Design the driving gear on the shaft of a small brushless motor; 3,000 are needed a year.

Datum: the motor's front face, z = 0.
- Shaft: Ø1.2 mm, with a flat 0.2 deep from z = 4.0 to its end at 5.4.
- Mate: a hardened wheel with 51 teeth, module 0.3, 20°, no profile shift, at 9.1 mm centres. Its face lies from z = 4.2 to 5.2. The ratio is 5.67.
- The motor is pushed in along its axis when that wheel is already in place.
- Room: a bore of Ø4.2 that ends at z = 5.7.
- 27 mN·m at stall, both ways; 26,500 rpm unloaded; greased.
- A press fit on so thin a shaft can't be held reliably.

A ratio of 5.67 to 51 teeth means 9 teeth. At module 0.3 the standard centres would be 9.0 mm. The extra 0.1 is taken up by a profile shift of 0.33, which also keeps so small a pinion from being badly undercut.

- Tip Ø3.45 clears the Ø4.2 bore by 0.38 mm all round.
- Length 1.4 covers the wheel's face with 0.2 to spare at each end and matches the shaft's flat.
- The bore is Ø1.22 with a flat, broached in two strokes. The flat carries the torque and adhesive fixes the pinion, since a press fit is ruled out. Under the tooth roots 0.46 mm of steel remains.
- The teeth are chamfered at the leading end, so they find the wheel's gaps as the motor goes in.

It turns fastest and each tooth meets the wheel most often, so it is 16MnCr5, hobbed and case-hardened.

CAD program (build123d, mm):

```python
"""Motor pinion. Teeth from end to end, with a lead-in at z = 0.

Here z = 0 is the leading end, 5.4 from the motor's front face, and z runs back toward the motor.
"""

import math
from typing import NamedTuple
from build123d import *

class Gear(NamedTuple):
    module: float
    teeth: int
    shift: float = 0.0
    backlash: float = 0.02
    topped: float = 0.0

    @property
    def tip_d(self):
        return self.module * (self.teeth + 2 + 2 * self.shift) - self.topped

    @property
    def root_d(self):
        return self.module * (self.teeth - 2.5 + 2 * self.shift)


EDGE = 0.15
PRESSURE_ANGLE = 20
TOPPING = 0.05
MOTOR_PINION = Gear(0.3, 9, 0.33, topped=TOPPING)
MOTOR_PINION_L = 1.4
SLIP = 0.02
MOTOR_SHAFT_D = 1.2
MOTOR_FLAT = 0.2


def polar(r, degrees):
    return r * math.cos(math.radians(degrees)), r * math.sin(math.radians(degrees))


def flatted_outline(grow=0.0):
    """The end of the motor shaft, with its flat toward +x."""
    with BuildSketch() as outline:
        Circle(MOTOR_SHAFT_D / 2 + grow)
        split(bisect_by=Plane.YZ.offset(MOTOR_SHAFT_D / 2 - MOTOR_FLAT + grow), keep=Keep.BOTTOM)
    return outline.sketch


def teeth_outline(gear, smaller=0.0):
    """Involute teeth, one centred on +x; smaller comes off the diameters and the tooth thickness."""
    alpha = math.radians(PRESSURE_ANGLE)
    base_r = gear.module * gear.teeth / 2 * math.cos(alpha)
    root_r, tip_r = (gear.root_d - smaller) / 2, (gear.tip_d - smaller) / 2
    thickness = math.pi / 2 + 2 * gear.shift * math.tan(alpha) - (gear.backlash + smaller) / gear.module

    def half_angle(r):
        roll = math.acos(min(1.0, base_r / r))
        return math.degrees(thickness / gear.teeth + math.tan(alpha) - alpha - math.tan(roll) + roll)

    foot_r, pitch = max(base_r, root_r), 360 / gear.teeth
    flank = [foot_r, (2 * foot_r + tip_r) / 3, tip_r]
    at = lambda r, side, tooth=0: polar(r, tooth * pitch + side * half_angle(r))
    with BuildLine() as tooth:
        for side in (-1, 1):
            ThreePointArc(*[at(r, side) for r in flank])
            if root_r < foot_r:
                Line(at(root_r, side), at(foot_r, side))
        ThreePointArc(at(tip_r, -1), at(tip_r, 0), at(tip_r, 1))
        ThreePointArc(at(root_r, 1), polar(root_r, pitch / 2), at(root_r, -1, 1))
    with BuildSketch() as outline:
        make_face([edge.rotate(Axis.Z, k * pitch) for k in range(gear.teeth) for edge in tooth.edges()])
    return outline.sketch


with BuildPart() as part:
    Cylinder(MOTOR_PINION.tip_d / 2 + 0.05, MOTOR_PINION_L, align=(Align.CENTER, Align.CENTER, Align.MIN))
    chamfer(part.edges().group_by(Axis.Z)[0], EDGE + 0.05)
    extrude(teeth_outline(MOTOR_PINION), MOTOR_PINION_L, dir=(0, 0, 1), mode=Mode.INTERSECT)
    extrude(flatted_outline(SLIP / 2), MOTOR_PINION_L, dir=(0, 0, 1), mode=Mode.SUBTRACT)

result = part.part
```
